- Outer longitudinal wall of a small articulated machine's rear frame, one on each side. It helps carry engine, petrol tank and operator on the rear axle and steering hinge.
- Datum: steering axis and floor; distances run rearward.
- Cross plates butt against its inner face at 140 to 148 and 1,134 to 1,138 mm. A 3 mm deck meets it with its top at 485 mm.
- The axle, a box 150 mm wide with its top at 415 mm, passes through, centred at 645 mm.
- A thin body panel lies on the outer face. Its M5 screws enter at (1,100, 585), (680, 585), (540, 430) and (290, 430) mm.
- Bending at the axle: about 300 N m for this wall.
- Wet concrete, hosing, knocks.
- 300 a year.

The wall carries bending in its own plane and has only flat neighbours, so a 4 mm laser-cut S235 plate does the job without a fold.

It runs from 140 to 1,138 mm, with its lower edge at 300 mm. The axle notch is 150.4 mm wide, which leaves 0.2 mm on each side for fitting before welding. The weakest section is over the notch's front edge, where 75 mm of plate remains: 300 N m / 3,750 mm³ = 80 MPa, without counting the welded-in axle.

The front part stops at 490 mm, 5 mm above the deck, which leaves an edge for the weld. Over the axle it rises to 600 mm, so that the two upper panel screws find metal at 585 mm. All four screw holes are tapped straight into the plate; no nuts are needed. A 300 by 95 mm window with 40 mm corners lightens the tail.

The part in CadQuery (millimetres):

```python
"""Rear side, lying flat. X points forward from the steering axis, so places behind it are negative; Y is the height above the floor."""

import cadquery as cq

WEB = 4  # the plate's thickness
TYRE_D = 680
AXLE_X, AXLE_Z = 645, TYRE_D / 2
AXLE_W = 150
AXLE_TOP = AXLE_Z + AXLE_W / 2
FRAME_LOW = 300
TAIL_X = -1138
TAIL_TOP = 600
NOSE_PLATE_X = -140
NOSE_PLATE_TOP = 490
SILL_SCREWS = ((-1100, 585), (-680, 585), (-540, 430), (-290, 430))


def window(x, y, r):
    """A cutter for an opening with rounded corners."""
    return (
        cq.Workplane("XY")
        .center((x[0] + x[1]) / 2, (y[0] + y[1]) / 2)
        .rect(x[1] - x[0], y[1] - y[0])
        .extrude(WEB)
        .edges("|Z")
        .fillet(r)
    )


AXLE_NOTCH = [(-AXLE_X + s * (AXLE_W / 2 + 0.2), z) for s, z in ((-1, FRAME_LOW), (-1, AXLE_TOP), (1, AXLE_TOP), (1, FRAME_LOW))]
corners = [(TAIL_X, FRAME_LOW), *AXLE_NOTCH, (NOSE_PLATE_X, FRAME_LOW), (NOSE_PLATE_X, NOSE_PLATE_TOP), (-590, NOSE_PLATE_TOP), (-620, TAIL_TOP), (TAIL_X, TAIL_TOP)]

# The slope between the nose and the tail has rounded ends
slope_ends = cq.selectors.BoxSelector((-630, NOSE_PLATE_TOP - 10, -1), (-580, TAIL_TOP + 10, WEB + 1))

plate = (
    cq.Workplane("XY")
    .polyline(corners)
    .close()
    .extrude(WEB)
    .edges("|Z")
    .edges(slope_ends)
    .fillet(20)
    .cut(window((-1080, -780), (345, 440), 40))
    .faces(">Z")
    .workplane(origin=(0, 0, 0))
    .pushPoints(SILL_SCREWS)
    .hole(5)
)

result = plate
```
